A foot rocks this piece to set and free the parking brake of a small caster. It turns on a 6 mm axle, 25 mm above the floor, from 30 degrees back end up (free) to 11 degrees the other way (braked), and nothing may come closer than 8 mm to the floor. Toward the wheel lies a fixed plate with three ramps, 1 mm high, 120 degrees apart, one straight below the axle, from 4 to 9.2 mm radius, which must drive this piece outward, furthest when it is level. The plate also has two stop ears reaching from 9.5 to 13.5 mm radius, set for a 9 mm wide stop that hangs below the axle. On the outer side a disc spring, 18 mm across, presses with its rim at about 500 N. The foot should need no more than 100 N, in wet and grit. We make 100,000 a year.

Treads, cam noses and stop can all come out of one sheet, so this is a pressing in 2 mm DC01 steel, case hardened for the noses and zinc plated.

Two wings fold outward as treads, one to set and one to release. They reach 29.5 mm from the axle for leverage. I expect 47 to 75 N with greased ramps, still to be tested, and more than 100 N if they run dry.

The belly is one arc, 11.5 mm deep below the axle. With one end down 30 degrees it clears the floor by 10 mm.

Three noses, 1.3 mm high, are pressed toward the ramps and have the same radii. The pits behind them end at about 8.5 mm radius, so the spring's rim, at 9 mm, still runs on flat metal.

A 9 mm lug folds in below the axle to meet the ears edgewise. Notches on both sides let it fold without tearing.

The model, in CadQuery:

```python
"""Brake pedal, held level: the axle runs along z, and y is up on the caster. Its outer face lies on z = 0; the wings fold toward -z, and noses and lug stand toward +z, where the wheel is."""

import cadquery as cq
from math import cos, radians, sin, tan

AXLE_HOLE = 6.2
PEDAL_L, PEDAL_BELLY, PEDAL_HUMP, HUMP_SLOPE, PEDAL_T, PEDAL_BLEND = 53, 11.5, 9.3, 22, 2, 6
WING_ROOT, WING_X, WING_Y, WING_W, WING_R, BEND_R = 14, 24.5, 0.5, 15.5, 5, 1
LOBES, LOBE_ANGLE, LOBE_HALF, LOBE_IN, LOBE_OUT = 3, 30, 21, 4, 9.2  # noses and ramps
NOSE_H = 1.3
LUG_Y = 9.4
LUG_W = 9
LUG_L = 3.8
RELIEF = 1.5  # notches beside that lug


def lean(height, angle):
    return height * tan(radians(angle))


def lobes(height, angle, inset):
    """Humps round the axle that widen with the radius, so that nose and ramp meet along a line; with an inset, the pits behind them."""
    shrink = inset / 3
    arches = []
    for r in (LOBE_IN - 1, LOBE_OUT + 1):
        half = lean(r, LOBE_HALF) - shrink
        arch = (
            cq.Workplane("YZ", origin=(r, 0, 0))
            .moveTo(-half, 0)
            .bezier([(0, 2 * height), (half, 0)], includeCurrent=True)
            .close()
        )
        arches.append(arch.val())
    ring = (
        cq.Workplane("XZ")
        .moveTo(-LOBE_OUT + shrink, 0)
        .lineTo(-LOBE_IN - shrink, 0)
        .lineTo(-(LOBE_IN + LOBE_OUT) / 2, (LOBE_OUT - LOBE_IN) / 2 - shrink)
        .close()
        .revolve(360, (0, 0, 0), (0, 1, 0))
    )
    lobe = cq.Workplane(obj=cq.Solid.makeLoft(arches)).intersect(ring).val()
    return cq.Workplane("XY").polarArray(0, angle, 360, LOBES).eachpoint(lambda place: lobe.moved(place))


def pedal_form(inset):
    """What lies behind the pedal's inner face before it is trimmed; with an inset of one sheet, behind its outer face."""
    face, bend = PEDAL_T - inset, BEND_R + PEDAL_T - inset
    depth = WING_W + WING_R + face
    form = (
        cq.Workplane("XY", origin=(0, 0, face))
        .circle(LUG_Y + bend)
        .extrude(-depth)
        .moveTo(0, WING_Y - PEDAL_BELLY + bend / 2)
        .rect(2 * (WING_X + 2 * WING_R), 2 * PEDAL_BELLY + bend)
        .extrude(-depth)
        .edges("|Z and (not (<X or >X))")
        .fillet(PEDAL_BLEND + inset)
    )
    form = form.faces(">Z").edges().filter(lambda e: e.Center().y > WING_Y).fillet(bend)

    wall, top = -LUG_Y - BEND_R - inset, 2 * LUG_L + face
    fold = (
        cq.Workplane("YZ")
        .moveTo(-LUG_Y, face)
        .radiusArc((wall, face + BEND_R + inset), BEND_R + inset)
        .lineTo(wall, top)
        .lineTo(WING_Y - 2 * PEDAL_BELLY, top)
        .lineTo(WING_Y - 2 * PEDAL_BELLY, face)
        .close()
        .extrude((LUG_W + RELIEF) / 2, both=True)
    )
    return form.union(fold).union(lobes(NOSE_H, LOBE_ANGLE, inset).translate((0, 0, face)))


def pedal_outline():
    """The pedal along the axle: belly and hump, the wings' place at both ends, and the lug between its notches."""
    hump_x = PEDAL_HUMP * sin(radians(HUMP_SLOPE))
    hump_y = PEDAL_HUMP * cos(radians(HUMP_SLOPE))
    flank_y = hump_y - lean(WING_ROOT - hump_x, HUMP_SLOPE)
    outline = (
        cq.Workplane("XY")
        .moveTo(-PEDAL_L / 2, WING_Y - 1)
        .threePointArc((0, -PEDAL_BELLY), (PEDAL_L / 2, WING_Y - 1))
        .lineTo(PEDAL_L, WING_Y - 1)
        .lineTo(PEDAL_L, flank_y)
        .lineTo(WING_ROOT, flank_y)
        .lineTo(hump_x, hump_y)
        .threePointArc((0, PEDAL_HUMP), (-hump_x, hump_y))
        .lineTo(-WING_ROOT, flank_y)
        .lineTo(-PEDAL_L, flank_y)
        .lineTo(-PEDAL_L, WING_Y - 1)
        .close()
        .extrude(WING_W, both=True)
    )
    lug = (
        cq.Workplane("XY")
        .center(0, -PEDAL_BELLY)
        .rect(LUG_W, 2 * PEDAL_BELLY)
        .extrude(WING_W, both=True)
    )
    notches = (
        cq.Workplane("XY")
        .pushPoints([(side * (LUG_W + RELIEF) / 2, -LUG_Y - BEND_R - PEDAL_T) for side in (-1, 1)])
        .slot2D(2 * (BEND_R + PEDAL_T) + RELIEF, RELIEF, 90)
        .extrude(WING_W, both=True)
    )
    axle = cq.Workplane("XY").circle(AXLE_HOLE / 2).extrude(WING_W, both=True)
    return outline.union(lug).cut(notches).cut(axle)


def pedal_top():
    """The pedal from above, with its two treads."""
    end_z = PEDAL_T - WING_W + WING_R
    half = (
        cq.Workplane("XZ")
        .moveTo(0, -BEND_R)
        .lineTo(WING_ROOT, -BEND_R)
        .lineTo(WING_X + WING_R * cos(radians(210)), end_z + WING_R * sin(radians(210)))
        .threePointArc(
            (WING_X, end_z - WING_R),
            (WING_X + WING_R * cos(radians(20)), end_z + WING_R * sin(radians(20))),
        )
        .lineTo(PEDAL_L / 2, -BEND_R)
        .lineTo(PEDAL_L / 2, PEDAL_T + LUG_L)
        .lineTo(0, PEDAL_T + LUG_L)
        .close()
        .extrude(PEDAL_L, both=True)
        .edges(cq.selectors.NearestToPointSelector((WING_ROOT, 0, -BEND_R)))
        .fillet(2 * WING_R)
    )
    return half.mirror("YZ", union=True)


result = (
    pedal_form(0)
    .cut(pedal_form(PEDAL_T))
    .intersect(pedal_outline())
    .intersect(pedal_top())
)
```
